- Links an air cylinder's rod to two needles beside it; 1,000 a year. Datum: rod axis and the barrel's end face, Z toward the needles.
- Rod: 6 mm, flats 5 mm apart, M3 thread in its end, standing out 3.5 to 13.5 mm.
- Needles: 2 mm, at Z 18, Y 10.5 and −7.5. With the rod in, their heels lie 11.5 mm behind the end face. They are changed with a hand key from the +Z side.
- Barrel: 25 mm square. Its −Y, +Z corner is open beyond Y −5.9 and Z 9.5 and has slots for a 4 mm switch, centred on Y −5.6, Z 9.5 and Y −9.5, Z 5.6; its lead comes out endways.
- An M5 stop screw at Z 7.5 meets the end face.
- A barrel screw, head 5.5 mm, goes in at Y 7.75, Z 7.75 with the carrier fitted.
- With its needles out, the carrier mustn't swing round.
- Pull 61 N at most; a sideways knock of 50 N.

The rod ends beyond the barrel and the needles run over it, so the carrier is an L: a 10 mm thick leg 0.5 mm above the barrel, and a 5 mm leg across its end. It is milled from 6061-T6 bar, with needle sockets and rod pocket in one set-up so that they stay parallel.

The 2.05 mm sockets are 14.5 mm deep with flat floors. The floor takes the thrust and sets the point, so a new needle needs no measuring. M3 set screws from above hold the needles.

An oblong pocket, 5.1 mm wide, grips the rod's flats while its countersunk screw is tightened. Two 6.5 mm windows pass the barrel screw and the switch's lead. Beside them and the M5 hole, 7 mm of the leg's width remains: 61 N on the needles, 10.25 mm further up, gives some 21 MPa.

With the needles out, the long leg's underside meets the barrel after some 3° of swing one way and 6° the other. A tongue 3 mm high and 22.6 mm long reaches into the barrel's open corner with 0.5 mm of play; it would touch only after some 3.5°, so it merely backs the leg up.

The part in FreeCAD (millimetres):

```python
"""Carrier. X runs outward from its inner end, 26 mm behind the barrel's end face with the rod in; Y and Z start at the rod's axis."""

import math

import FreeCAD as App
import Part
from FreeCAD import Vector

PITCH = {3: 0.5, 4: 0.7, 5: 0.8, 6: 1}
DRILL_POINT = 140
LEAD_IN = 0.3
CSK_HEAD = 6.72
CLEARANCE = {3: 3.4, 4: 4.5, 5: 5.5}
BLOCK_EDGE = 0.5
NEEDLE_YS = (10.5, -7.5)
NEEDLE_RISE = 18  # from the rod's axis
GUIDE_D = 2.05
BARREL_W = 25
SLOT_LIP = 5.9
BOLT = 15.5 / 2
ROD_D = 6
CARRIER_L, CARRIER_W, CARRIER_T, CARRIER_GAP, CARRIER_EDGE = 33, 25, 10, 0.5, 0.3
LEG_T, LEG_CENTRE, SCOOP_R, BLEND_R = 5, 8, 5, 1
TONGUE_L, TONGUE_H, TONGUE_PLAY = 23, 3, 0.5  # its inner side is a quarter round, which clears a switch in the slot
RECESS_DEPTH, RECESS_H = 1, 3
END_RECESS_DEPTH, END_RECESS_Y = 0.4, 2  # it carries on round the inner end
RECESS_R = 2  # the recess runs out in the cutter's radius
WINDOW_D = 6.5  # one passes a switch's lead
ROD_POCKET, ROD_POCKET_W, ROD_POCKET_L, ROD_SCREW_SUNK = 1.5, 5.1, 7.6, 0.15  # an oblong pocket holds the rod by its flats
NEEDLE_SOCKET = 14.5  # its flat floor sets the point and takes the thrust
SET_SCREW_X = 6
SET_SCREW_YS = (10, -7.5)
SET_THREAD, SET_DRILL = 5.5, 7
STOP_RISE = 7.5
LEG_X = CARRIER_L - LEG_T
CARRIER_UNDER = BARREL_W / 2 + CARRIER_GAP
CARRIER_TOP = CARRIER_UNDER + CARRIER_T
TONGUE_Y = -SLOT_LIP - TONGUE_PLAY
RECESS_Y = -CARRIER_W / 2 + RECESS_DEPTH
RECESS_END = TONGUE_L - (RECESS_R**2 - (RECESS_R - RECESS_DEPTH) ** 2) ** 0.5
OUT = Vector(1, 0, 0)
IN = Vector(-1, 0, 0)
DOWN = Vector(0, 0, -1)


def core(size):
    """The tap drill of a metric thread."""
    return size - PITCH[size]


def point(d):
    """The length of a drill's point."""
    return d / 2 / math.tan(math.radians(DRILL_POINT / 2))


def bored(pos, direction, d, depth, edge=LEAD_IN):
    """The cutters of a flat-bottomed hole with a lead-in."""
    cutters = [Part.makeCylinder(d / 2, depth, pos, direction)]
    if edge:
        cutters.append(Part.makeCone(d / 2 + edge, d / 2, edge, pos, direction))
    return cutters


def drilled(pos, direction, d, depth, edge=0):
    """The cutters of a blind hole that ends in the drill's point."""
    tip = Part.makeCone(d / 2, 0, point(d), pos + direction * depth, direction)
    return bored(pos, direction, d, depth, edge) + [tip]


def tapped(pos, direction, size, thread, depth, edge=0):
    """The cutters of a blind tapped hole."""
    return drilled(pos, direction, core(size), depth) + bored(pos, direction, size, thread, edge)


def slot(a, b, r, depth):
    """An oblong prism round the centres a and b, extruded by the vector depth."""
    along = (b - a).normalize() * r
    side = along.cross(depth).normalize() * r
    wire = Part.Wire([
        Part.Arc(a + side, a - along, a - side).toShape(),
        Part.LineSegment(a - side, b - side).toShape(),
        Part.Arc(b - side, b + along, b + side).toShape(),
        Part.LineSegment(b + side, a + side).toShape(),
    ])
    return Part.Face(wire).extrude(depth)


def carrier_side():
    """The carrier's L, with the scoop at its outer corner."""
    foot = LEG_CENTRE - CARRIER_W / 2
    reach = math.sqrt((SCOOP_R + BLEND_R) ** 2 - BLEND_R**2)
    touch = SCOOP_R / (SCOOP_R + BLEND_R)
    diagonal = Vector(1, 0, 1).normalize()

    def at(x, z):
        return Vector(x, -CARRIER_W / 2, z)

    corner = at(CARRIER_L, CARRIER_TOP)
    inner = at(LEG_X - BLEND_R, CARRIER_UNDER - BLEND_R)
    outer = at(CARRIER_L - BLEND_R, CARRIER_TOP - reach)
    upper = at(CARRIER_L - reach, CARRIER_TOP - BLEND_R)
    scoop_start = corner + (outer - corner) * touch
    scoop_end = corner + (upper - corner) * touch

    edges = [
        Part.LineSegment(at(0, CARRIER_UNDER), at(LEG_X - BLEND_R, CARRIER_UNDER)).toShape(),
        Part.Arc(at(LEG_X - BLEND_R, CARRIER_UNDER), inner + diagonal * BLEND_R, at(LEG_X, CARRIER_UNDER - BLEND_R)).toShape(),
    ]
    edges += Part.makePolygon([
        at(LEG_X, CARRIER_UNDER - BLEND_R),
        at(LEG_X, foot),
        at(CARRIER_L, foot),
        at(CARRIER_L, CARRIER_TOP - reach),
    ]).Edges
    edges += [
        Part.Arc(at(CARRIER_L, CARRIER_TOP - reach), outer + diagonal * BLEND_R, scoop_start).toShape(),
        Part.Arc(scoop_start, corner - diagonal * SCOOP_R, scoop_end).toShape(),
        Part.Arc(scoop_end, upper + diagonal * BLEND_R, at(CARRIER_L - reach, CARRIER_TOP)).toShape(),
    ]
    edges += Part.makePolygon([
        at(CARRIER_L - reach, CARRIER_TOP),
        at(BLOCK_EDGE, CARRIER_TOP),
        at(0, CARRIER_TOP - BLOCK_EDGE),
        at(0, CARRIER_UNDER),
    ]).Edges
    return Part.Face(Part.Wire(edges))


carrier = carrier_side().extrude(Vector(0, CARRIER_W, 0))
rim = [e for e in carrier.Edges if abs(e.CenterOfMass.y) > CARRIER_W / 2 - 0.01]
carrier = carrier.makeChamfer(
    CARRIER_EDGE,
    [e for e in rim if e.CenterOfMass.z > CARRIER_UNDER + 1 or e.CenterOfMass.x > CARRIER_L - 0.1],
)

# Round end of the short leg
half = CARRIER_W / 2
left, right = Vector(0, -half, LEG_CENTRE), Vector(0, half, LEG_CENTRE)
rise = Vector(0, 0, CARRIER_TOP)
outline = [Part.Arc(left, Vector(0, 0, LEG_CENTRE - half), right).toShape()]
outline += Part.makePolygon([right, right + rise, left + rise, left]).Edges
carrier = carrier.common(Part.Face(Part.Wire(outline)).extrude(Vector(CARRIER_L, 0, 0)))
bevel = Part.Face(Part.makePolygon([
    Vector(CARRIER_L, half - CARRIER_EDGE, LEG_CENTRE),
    Vector(CARRIER_L, half, LEG_CENTRE),
    Vector(CARRIER_L - CARRIER_EDGE, half, LEG_CENTRE),
    Vector(CARRIER_L, half - CARRIER_EDGE, LEG_CENTRE),
]))
carrier = carrier.cut(bevel.revolve(Vector(0, 0, LEG_CENTRE), IN, 180))

# Recessed flank, and the tongue that reaches into the barrel's slotted corner, a second stop against swinging
carrier = carrier.cut(slot(
    Vector(-RECESS_END, RECESS_Y - RECESS_R, CARRIER_UNDER),
    Vector(RECESS_END, RECESS_Y - RECESS_R, CARRIER_UNDER),
    RECESS_R,
    Vector(0, 0, RECESS_H),
))
round_y = TONGUE_Y - TONGUE_H
round_mid = TONGUE_H * math.sqrt(0.5)
tongue = Part.makePolygon([
    Vector(0, TONGUE_Y, CARRIER_UNDER),
    Vector(0, RECESS_Y, CARRIER_UNDER),
    Vector(0, RECESS_Y, CARRIER_UNDER - TONGUE_H),
    Vector(0, round_y, CARRIER_UNDER - TONGUE_H),
]).Edges
tongue.append(Part.Arc(
    Vector(0, round_y, CARRIER_UNDER - TONGUE_H),
    Vector(0, round_y + round_mid, CARRIER_UNDER - round_mid),
    Vector(0, TONGUE_Y, CARRIER_UNDER),
).toShape())
carrier = carrier.fuse(Part.Face(Part.Wire(tongue)).extrude(Vector(TONGUE_L, 0, 0))).removeSplitter()
end_recess = Vector(END_RECESS_DEPTH - RECESS_R, END_RECESS_Y - CARRIER_W / 2, CARRIER_UNDER + RECESS_H)
carrier = carrier.cut(slot(
    end_recess - Vector(0, CARRIER_W / 2, 0),
    end_recess + Vector(0, CARRIER_W / 2, 0),
    RECESS_R,
    Vector(0, 0, -RECESS_H - TONGUE_H),
))

# Short leg: rod screw, stop screw and windows
csk_r = CSK_HEAD / 2 + ROD_SCREW_SUNK
holes = bored(Vector(CARRIER_L, 0, 0), IN, CLEARANCE[3], LEG_T, 0)
holes.append(Part.makeCone(csk_r, 0, csk_r, Vector(CARRIER_L, 0, 0), IN))
holes += bored(Vector(CARRIER_L, 0, STOP_RISE), IN, 5, LEG_T, 0)  # M5
for y in (-BOLT, BOLT):
    holes += bored(Vector(LEG_X, y, BOLT), OUT, WINDOW_D, LEG_T)
carrier = carrier.cut(holes)
pocket_reach = (ROD_POCKET_L - ROD_POCKET_W) / 2
carrier = carrier.cut(slot(
    Vector(LEG_X, 0, -pocket_reach),
    Vector(LEG_X, 0, pocket_reach),
    ROD_POCKET_W / 2,
    Vector(ROD_POCKET, 0, 0),
))
pocket_rim = [
    e for e in carrier.Edges
    if abs(e.BoundBox.XMin - LEG_X) < 0.01
    and abs(e.BoundBox.XMax - LEG_X) < 0.01
    and abs(e.CenterOfMass.y) < ROD_D / 2
    and e.BoundBox.ZMax < ROD_POCKET_L / 2 + 0.1
    and e.BoundBox.ZMin > -ROD_POCKET_L / 2 - 0.1
]
carrier = carrier.makeChamfer(LEAD_IN, pocket_rim)

# Long leg: needle sockets and their set screws
holes = []
for y in NEEDLE_YS:
    holes += bored(Vector(0, y, NEEDLE_RISE), OUT, GUIDE_D, NEEDLE_SOCKET)
for y in SET_SCREW_YS:
    holes += tapped(Vector(SET_SCREW_X, y, CARRIER_TOP), DOWN, 3, SET_THREAD, SET_DRILL, LEAD_IN)
carrier = carrier.cut(holes)

result = carrier
Part.show(result)
```
